Job: carry one propeller of a small drone, turn it from a gear, and pass its lift into the arm. Heights are from the lower face of the lower bearing, upward.

- Bearings: two oil-filled bronze bushes, bore 1.55 mm, outside 4.6 mm, at 0 to 2 and 6.3 to 8.3.
- Gear: bore 1.35, from 8.45 to 15.6.
- Propeller hub: bore 1.35, from 16.1 to 23.3.
- Spinner: blind bore 1.38, from 23.3 to 26.3.

The shaft goes in from below, through both bushes, before the other pieces are pressed on from above. There is 1 mm of free height under the lower bush. At full power it turns at 7,900 rpm, passes 6.6 mN·m and lifts 0.63 N, while the gear pushes sideways with 0.9 N. Crashes will knock the propeller. The bushes must not wear out early, and damp grass must not rust the shaft. Allow for 800,000 a year.

Lift pulls the shaft upward, so it needs a shoulder under the lower bush. At 800,000 a year, heading that shoulder from wire wastes far less steel than turning it. The head is 2.6 mm across and 0.6 thick.

Stainless steel 420 resists damp and can be hardened. The journal is ground to 1.5 mm, because a soft or rough one would wear the bushes at 7,900 rpm. It runs from the head to the top of the upper bush.

Above it the shaft steps down to a 1.4 mm knurled seat. The step lets the knurl pass through the 1.55 mm bushes without scraping them. At this radius 6.6 mN·m means 6.6 / 0.7 = 9.4 N round the surface; the knurl carries it by biting into the pressed-on bores.

Shoulder to tip is 26.2 mm, so the tip stops just short of the end of the spinner's bore. A chamfer there starts each press fit. The head's face sits slightly below the bush, which leaves about 0.2 mm of end float in all.

The model, in CadQuery:

```python
"""Rotor shaft. z = 0 is the head's shoulder, 0.075 mm below the lower face of the lower bush.
TUBE_LOW and TUBE_TOP are the bushes' outer faces, as heights above the ground that the drone stands on."""

import cadquery as cq

SHAFT_D, SHAFT_LENGTH, SHAFT_HEAD = 1.5, 26.2, (2.6, 0.6)
SEAT_D = 1.4
TUBE_LOW, TUBE_TOP, END_FLOAT = 23, 31.3, 0.15
SHAFT_Z = TUBE_LOW - END_FLOAT / 2
JOURNAL = TUBE_TOP - SHAFT_Z

d, high = SHAFT_HEAD
result = (
    cq.Workplane("XZ")
    .polyline([
        (0, -high), (d / 2 - 0.2, -high), (d / 2, 0.2 - high), (d / 2, 0),
        (SHAFT_D / 2, 0), (SHAFT_D / 2, JOURNAL), (SEAT_D / 2, JOURNAL + 0.2),
        (SEAT_D / 2, SHAFT_LENGTH - 0.3), (SEAT_D / 2 - 0.15, SHAFT_LENGTH), (0, SHAFT_LENGTH),
    ])
    .close()
    .revolve(360, (0, 0, 0), (0, 1, 0))
)
```
